The lower cabinet of a wafer machine is a welded steel tube frame. This part closes its left side and carries a removable service cover.

Distances run rearward and upward from the frame's lower front corner, in mm.

- Frame side: 974.5 long, 770 high, with 25 mm square tube round the edge only.
- Service cover: 762 x 594, lying on the outside, its middle at 485 and 416. Ten M5 screws, from that middle: 0 and ±342 along at ±286 up; ±370 along at ±141 up.
- Neighbours: the door's rim ends at -16. The rear cover's outer face lies at 976. Door and rear cover both reach down to height -2. An upper cover begins at height 776, its face 1 mm outside the frame.
- Technicians reach through to the drives behind.
- Someone may lean on the service cover with 100 N.
- Clean room, ISO class 6.
- 20 a year.

The part has to fill one side of a steel frame and hold a removable cover. Steel DC01 welds straight to the tubes. At 1 mm it lies flush with the upper cover and weighs (991 x 777 - 718 x 550) mm² x 1 mm x 7.85 g/cm³ = 2.9 kg.

It is laser cut and stays flat, because the tubes stiffen its outer edges. It stops 1 mm short of the door's rim and of the upper cover, and runs back level with the rear cover's face and down level with its lower edge.

The opening of 718 x 550 leaves the service cover a lap of 22 mm all round, with the screws in the middle of it. An M5 thread in 1 mm of sheet would have 1.25 turns, so the ten holes are 6.4 mm, for pressed-in nuts.

Arms pass through the opening, so the cut edges are broken by 0.3 mm on both faces before welding. The nut holes stay square, for grip.

The part in CadQuery (millimetres):

```python
"""Left skin.

Origin: on the floor, under the middle of the door's face; x runs to the right, y rearward, z up.
The frame's lower front corner, from which the brief measures, lies at (-348.5, 34, 74).
"""

import cadquery as cq

CLINCH_HOLE = {3: 4.2, 4: 5.4, 5: 6.4}
EDGE_BREAK = 0.3  # sheet is deburred from both faces before it is folded, welded or coated; the break is drawn where hands reach

WIDTH = 699
DEPTH = 1010
HALF = WIDTH / 2
SKIRT_Z = 72
DECK_Z = 850
SKIN_T = 1
DOOR_DEPTH = 18
SKIN_Y = DOOR_DEPTH + 1
ACCESS_Y, ACCESS_Z, ACCESS_W, ACCESS_H, ACCESS_LAP = 519, 490, 762, 594, 22
ACCESS_SCREWS = [(y, z) for y in (-342, 0, 342) for z in (-286, 286)] + [(y, z) for y in (-370, 370) for z in (-141, 141)]

access = cq.Workplane("YZ", origin=(-HALF, ACCESS_Y, ACCESS_Z))

opening = (
    access.rect(ACCESS_W - 2 * ACCESS_LAP, ACCESS_H - 2 * ACCESS_LAP)
    .extrude(SKIN_T)
    .edges("|X")
    .fillet(10)
)
screw_holes = access.pushPoints(ACCESS_SCREWS).circle(CLINCH_HOLE[5] / 2).extrude(SKIN_T)

sheet = (
    cq.Workplane("YZ", origin=(-HALF, SKIN_Y, SKIRT_Z))
    .rect(DEPTH - SKIN_Y, DECK_Z - 1 - SKIRT_Z, centered=False)
    .extrude(SKIN_T)
    .cut(opening)
)

# Both long edges of every cut face, before the screw holes are drilled
sheet = sheet.faces("|X").edges().chamfer(EDGE_BREAK)

result = sheet.cut(screw_holes)
```
